Design the lid of a hand hole in the upper skin of an aircraft's right wing, opened to inspect the wiring inside. The hole is 88 mm across. Two M4 threads lie behind the skin, 52 mm inboard and outboard of its centre. The skin is curved: against its height at the centre it stands 3.2 mm higher 60 mm ahead and 8.2 mm lower 60 mm behind, and it falls 0.4 mm over 60 mm outboard. The lid lies in the airflow at up to 160 km/h, about 1.2 kPa, and should stand as little proud as it can. Ten are needed a year.

The lid has to follow a surface that curves along the chord and tapers along the span. Printing it from nylon powder gives that shape directly, and ten a year would not pay for a forming tool.

It is a disc of 120 mm, seen from above, which laps the 88 mm hole by 16 mm all round. The screws fall inside that lap, 8 mm from the hole's edge to their centres.

The thickness is 1.2 mm, offset from the skin's own surface, with 0.1 mm between them. The lid therefore stands only 1.3 mm proud. At 1.2 kPa the air pulls on it with about 14 N, which six M4 screws hold easily. Their 4.5 mm holes are square to the curved surface, so the heads lie flat.

Screws at the brief's two threads alone don't hold the lid's front and rear edges down. Each edge is 60 mm from the line through them. Taken as a cantilever of nylon at 1,700 MPa, each half carries 7 N at 25 mm from that line, and its edge lifts by about 5 mm and opens to the airflow. The lid therefore has six screws, 60° apart on a 104 mm circle. The front and rear edges reach only 15 mm past the nearest screws, and that overhang bends by 0.03 mm. Between neighbours, 52 mm apart, a strip of the lid bows by 0.5 mm even if its ends turn freely, a tenth of what two screws allow.

Four more M4 threads behind the skin, with 4.5 mm holes through it, are asked of the skin's designer. They lie 45 mm ahead of the hole's centre and 45 mm behind it, in each case 26 mm inboard and 26 mm outboard.

The model, in build123d:

```python
"""Cover right."""

from functools import cache
from build123d import *

CLEAR = {2: 2.4, 3: 3.4, 4: 4.5, 5: 5.5, 6: 6.6, 8: 9, 12: 12.5}  # clearance holes by thread
HINGE_R = 18
SKIN = 2.5
PANEL = 2300
KINK = 1970
WING = [(0, 412, 55), (KINK, 325, 36), (PANEL, 204, 19)]  # y, chord ahead of the hinge, bulge of the upper side
COVER_AT = (-150, 1320)
COVER_D = 120
COVER_SCREW = 52


def spaced(first, last, count):
    return [first + (last - first) * k / (count - 1) for k in range(count)]


def curve(points):
    return Edge.make_spline([Vector(p) for p in points], parameters=list(range(len(points))))


def ring(*runs):
    """A closed wire: each run is a corner or a list of points on a curve, and straight lines join them."""
    runs = [[Vector(p) for p in run] if isinstance(run, list) else [Vector(run)] for run in runs]
    edges = []
    for run, after in zip(runs, runs[1:] + runs[:1]):
        if len(run) > 1:
            edges.append(curve(run))
        if (run[-1] - after[0]).length > 1e-5:
            edges.append(Edge.make_line(run[-1], after[0]))
    return Wire(edges)


def foil_point(nose, bulge, heel, u, inset=0):
    """The upper side of an aerofoil, from the leading edge (u = 0) to the hinge line (u = 1), where it is heel high."""
    point = Vector(-nose * (1 - u * u), 0, 2.6 * bulge * u * (1 - u * u) + heel * u * u)
    return point + Vector(2.6 * bulge * (1 - 3 * u * u) + 2 * heel * u, 0, -2 * nose * u).normalized() * inset


def foil_top(nose, bulge, heel, inset=0):
    return [foil_point(nose, bulge, heel, t * (0.35 + 0.65 * t), inset) for t in spaced(0, 1, 19)]


def tapered(rows, y, side):
    """One side of the section at y, on straight lines between the rows."""
    a, b = next((pair for pair in zip(rows, rows[1:]) if y <= pair[1][0]), rows[-2:])
    t = (y - a[0]) / (b[0] - a[0])
    return [p + (q - p) * t + Vector(0, y, 0) for p, q in zip(side(*a[1:]), side(*b[1:]))]


def wing_top(y, inset=0):
    return tapered(WING, y, lambda nose, bulge: foil_top(nose, bulge, HINGE_R, inset))


def on_curve(points, x):
    """The point of a section's side at x."""
    edge, low, high = curve(points), 0, 1
    for _ in range(24):
        middle = (low + high) / 2
        low, high = (middle, high) if (edge @ middle).X < x else (low, middle)
    return edge @ low


def holed(sketch, holes):
    """A cut-out pattern: the faces of a sketch, and round holes (x, y, d)."""
    with BuildSketch() as pattern:
        if sketch:
            add(sketch)
        for x, y, d in holes:
            with Locations((x, y)):
                Circle(d / 2)
    return pattern.sketch


def cover_screw_spots():
    """Six on a circle, so that the thin lid is held down all round."""
    spots = []
    for angle in range(0, 360, 60):
        x, y, _ = Vector(*COVER_AT) + Vector(0, COVER_SCREW).rotate(Axis.Z, angle)
        at = on_curve(wing_top(y), x)
        normal = (on_curve(wing_top(y), x + 2) - on_curve(wing_top(y), x - 2)).cross(on_curve(wing_top(y + 5), x) - at)
        spots.append(Plane(at, z_dir=normal).location)
    return spots


@cache
def make_cover_right():
    """Round inspection cover on the upper skin.

    The origin is on the hinge line at the wing panel's root: x runs aft, y outboard and z up. COVER_AT is the hole's centre.
    """
    with BuildPart() as cover:
        add(Solid.make_loft([ring(wing_top(y, -1.3), wing_top(y, -0.1)[::-1]) for y in spaced(COVER_AT[1] - COVER_D, COVER_AT[1] + COVER_D, 4)]))
        extrude(holed(None, [(*COVER_AT, COVER_D)]), amount=100, mode=Mode.INTERSECT)
        with Locations(*cover_screw_spots()):
            Cylinder(CLEAR[4] / 2, 4 * SKIN, mode=Mode.SUBTRACT)
    return cover.part


result = make_cover_right()
```
